This piece ends a robot's upper arm and forms one half of the curved guide on which the elbow twists. Datum: the twist axis, with x toward the arm's rods, and z from the shoulder.

Two rods with Ø9 ends arrive at x 56, y ±25, shoulders at z 181. A motor plate screws to the same face. Its Ø12.5 clutch at x 56, with a Ø17.6 pinion, and a Ø17.6 idler at x 72 reach through to a toothed sector, which turns at z 197 to 201 with a bore of radius 56.5. The clutch's nut, 10 mm across flats, needs a spanner. A sensor with an M6 x 0.5 bush stands at radius 76, 20° round, its face at z 190.

The elbow's shoe has an edge 5.52 mm wide at radius 47.4 that begins at z 205.56. Its 8 mm web travels from -54° to 66°, and the sector turns with it. Two spokes 4.6 mm wide cross the sector's bore, 122° to either side of the web. Two bridges at ±28° hold the other half from inside radius 38. The shoe may bring 16.9 N m. Ten a year.

Rods, motor and guide must agree with each other, so one block of 6061 aluminium carries them all. The guide is milled first, then the rods' side.

The groove is 5.6 mm wide, which gives the shoe 0.04 mm on each side, and 3.5 mm deep. The arc covers 139°, centred on the middle of the travel, and leaves the other side open. Reamed Ø3 holes near its ends take pins that stop the web. The neck behind the groove has a radius of 56, so the sector turns round it with 0.5 mm to spare. It spans only 116°, so the sector's spokes stay 0.35 mm clear of its ends when the elbow is twisted fully.

The rods' sockets go right through the boss, which is 13 mm thick at y 25 and 10 mm at y -25, and a pin enters each from the side. Between them a slot 24 mm wide, open to the outside, clears clutch and idler. On one side of it the boss is 3 mm lower, which lets a spanner in once the idler is taken off; with the idler in place only 2.2 mm is left beside the nut, too little for a jaw. A small ear carries the sensor's thread, 4 mm long.

On the hollow side, each bridge gets two M2.5 threads and a Ø3 dowel hole.

The part in build123d (millimetres):

```python
"""Track head."""

import math
from build123d import *

LATERAL = 56  # the rods lie this far beside the twist axis
ARM_ROLL_RANGE = (-54, 66)
PITCH = {2: 0.4, 2.5: 0.45, 3: 0.5, 4: 0.7, 5: 0.8, 6: 1, 8: 1.25}
POINT, JIG_POINT = math.tan(math.radians(20)), math.tan(math.radians(31))  # points of 140 and 118 degree drills, per radius
LEAD_IN = 0.3
TIGHT = 0.02  # by so much a hole is smaller than the dowel or bearing that is pressed into it
ROD_SPACING = 50
TENON_D = 9
ROD_PIN_D = 3
ROD_PIN_AT = 6.5
SPUR_MODULE = 0.8
POT_BUSH = 6
POT_PITCH = 0.5
TRACK_R, TRACK_FLOOR, TRACK_GROOVE, TRACK_LIP, TRACK_SPAN = 38, 44.6, 50.2, 56, 69.5
HEAD_Z, HEAD_SPAN = (181, 194), 58
SPANNER_ROOM, SPANNER_Z = 24, 191
TRACK_Z, TRACK_SPLIT, LIP_T, GROOVE_DEPTH = (203, 235), (212, 213), 6, 3.5
SHOE_WEB = 8
TRACK_PIN_R = 53.1
TRACK_MID = sum(ARM_ROLL_RANGE) / 2
TRACK_PINS = [end + s * math.degrees(math.asin((SHOE_WEB + 3) / 2 / TRACK_PIN_R)) for end, s in zip(ARM_ROLL_RANGE, (-1, 1))]
BRIDGE_ANGLE = 28
BRIDGE_SCREWS = (203.5, 230.5)
BRIDGE_PINS, BRIDGE_PIN_IN, BRIDGE_PIN_L = (192, 222), 2.6, 6
PLATE_SCREWS = [(x, s * y) for x, y in ((44, 13.5), (65, 15.8)) for s in (1, -1)]
POT_TEETH = 30
SECTOR_TEETH = 160
SECTOR_Z = 197
ARM_POT_ANGLE = 20


def polar(r, angle):
    return r * math.cos(math.radians(angle)), r * math.sin(math.radians(angle))


def centres(teeth, mate):
    return SPUR_MODULE * (teeth + mate) / 2


ARM_POT_AT = polar(centres(SECTOR_TEETH, POT_TEETH), ARM_POT_ANGLE)
RODS = [(LATERAL, s * ROD_SPACING / 2) for s in (1, -1)]
Z = Vector(0, 0, 1)
CUT = Mode.SUBTRACT


def frame(origin, z, x=None):
    return Plane(origin, x_dir=x, z_dir=z).location


def revolved(profile):
    """A solid about Z from (radius, z) corners."""
    return Solid.revolve(Face(Wire.make_polygon([(r, 0, z) for r, z in profile])), 360, Axis.Z)


def hole(at, way, d, depth, kind="drill", through=False, sink=0, bore=None, pitch=None, point=POINT):
    """A drilled, reamed or tapped hole. sink: the mouth of a 90 degree countersink; bore: a counterbore's diameter and depth."""
    r = d / 2
    corners = [(0, 0), (sink / 2, 0), (r, sink / 2 - r)] if sink else [(0, 0), (bore[0] / 2, 0), (bore[0] / 2, bore[1]), (r, bore[1])] if bore else [(0, 0), (r, 0)]
    corners.append((r, depth))
    if kind == "tap" and not through:
        pitch = pitch or PITCH[d]
        r, depth = r - pitch / 2, depth + 2 * pitch
        corners += [(r, depth - 2 * pitch), (r, depth)]
    corners.append((0, depth if through else depth + r * point))
    add(revolved(corners).moved(frame(at, way)), mode=CUT)


def tapped(at, way, m, depth, through=False, pitch=None):
    hole(at, way, m, depth, "tap", through, pitch=pitch)


def reamed(at, way, d, depth, through=False):
    hole(at, way, d, depth, "ream", through, sink=d + 2 * LEAD_IN)


def band(r0, r1, a0, a1):
    """A piece of a ring, between two radii and two angles."""
    arc = lambda r: Edge.make_three_point_arc(*(polar(r, a) for a in (a0, (a0 + a1) / 2, a1)))
    face = Face(Wire([arc(r0), arc(r1), *(Edge.make_line(polar(r0, a), polar(r1, a)) for a in (a0, a1))]))
    return face if face.normal_at().Z > 0 else -face


def outline(*corners):
    """A face from corners (x, y) or (x, y, radius), which run counter-clockwise."""
    face = Face(Wire.make_polygon([c[:2] for c in corners]))
    for x, y, r in (c for c in corners if len(c) == 3):
        face = face.fillet_2d(r, [min(face.vertices(), key=lambda v: math.hypot(v.X - x, v.Y - y))])
    return face if face.normal_at().Z > 0 else -face


def oblong(x0, x1, y0, y1, r=0):
    return outline(*((x, y, r) if r else (x, y) for x, y in ((x0, y0), (x1, y0), (x1, y1), (x0, y1))))


def disc(r, at=(0, 0)):
    return Face(Wire.make_circle(r, Plane((*at, 0))))


def slab(face, z0, z1, mode=Mode.ADD, on=Plane.XY):
    """Extrudes a sketch from z0 to z1 of a plane."""
    for f in face.faces():
        extrude(on.offset(z0).location * f, amount=z1 - z0, dir=on.z_dir, mode=mode)


def blend(face, r, *near):
    """Rounds the corners of a sketch that lie nearest to the given points."""
    face = face.face()
    return face.fillet_2d(r, [min(face.vertices(), key=lambda v: math.hypot(v.X - x, v.Y - y)) for x, y in near])


def bridge_screws(z):
    return [Rot(0, 0, s * BRIDGE_ANGLE) * Pos(0, y, z) for s in (1, -1) for y in (4, -4)]


def track_half(outer, split, pin, dowels):
    """One of the two arcs whose grooves the shoe runs in."""
    way = 1 if split > outer else -1
    span = lambda r0, r1, a, b, mode=Mode.ADD: slab(band(r0, r1, TRACK_MID - TRACK_SPAN, TRACK_MID + TRACK_SPAN), min(a, b), max(a, b), mode)
    span(TRACK_R, TRACK_FLOOR, outer, split)
    span(TRACK_FLOOR, TRACK_LIP, outer, outer + way * LIP_T)
    span(TRACK_FLOOR, TRACK_GROOVE, outer + way * (LIP_T - GROOVE_DEPTH), outer + way * LIP_T, CUT)
    for angle in TRACK_PINS:
        reamed((*polar(TRACK_PIN_R, angle), outer + way * LIP_T), -way * Z, pin, LIP_T, True)
    for angle in (BRIDGE_ANGLE, -BRIDGE_ANGLE):  # dowels of the bridges
        hole((*polar(TRACK_R - 0.1, angle), dowels), (*polar(1, angle), 0), 3 - TIGHT, BRIDGE_PIN_L - BRIDGE_PIN_IN + 0.7, "ream", sink=3 + 2 * LEAD_IN, point=JIG_POINT)


low, high = HEAD_Z
with BuildPart() as head:
    boss = outline((30, -33), (70, -33, 8), (70, 33, 8), (30, 33)) - disc(TRACK_R + 9)  # takes the rods
    plan = blend(band(TRACK_R, 50, TRACK_MID - HEAD_SPAN, TRACK_MID + HEAD_SPAN) + boss, 3.2, (37.6, 33), (37.6, -33))
    slab(plan, low, high)
    slab(plan & disc(TRACK_LIP), high, TRACK_Z[0])
    slab(disc(7, ARM_POT_AT), high - 4, high)
    slab(disc(7.5, ARM_POT_AT), low, high - 4, CUT)
    room = SPANNER_ROOM / 2  # for the slip clutch, the idler and a spanner on the clutch's nut
    slab(oblong(LATERAL - room, 100, -room, room, room - 0.1), low, SECTOR_Z, CUT)
    slab(oblong(0, 90, -50, 0) - disc(TRACK_LIP), SPANNER_Z, high, CUT)
    track_half(TRACK_Z[0], TRACK_SPLIT[0], 3 - TIGHT, BRIDGE_PINS[0])
    tapped((*ARM_POT_AT, high), -Z, POT_BUSH, 4, True, POT_PITCH)
    for x, y in RODS:
        reamed((x, y, low), Z, TENON_D, high - low, True)
        hole((x, math.copysign(33, y), low + ROD_PIN_AT), (0, -y, 0), ROD_PIN_D, 33 - room + 0.5, through=True)
    for p in PLATE_SCREWS:
        tapped((*p, low), Z, 3, 7)
    for p in bridge_screws(BRIDGE_SCREWS[0]):
        tapped((p * Pos(TRACK_R - 0.7, 0, 0)).position, Plane(p).x_dir, 2.5, 5.4)

result = head.part
```
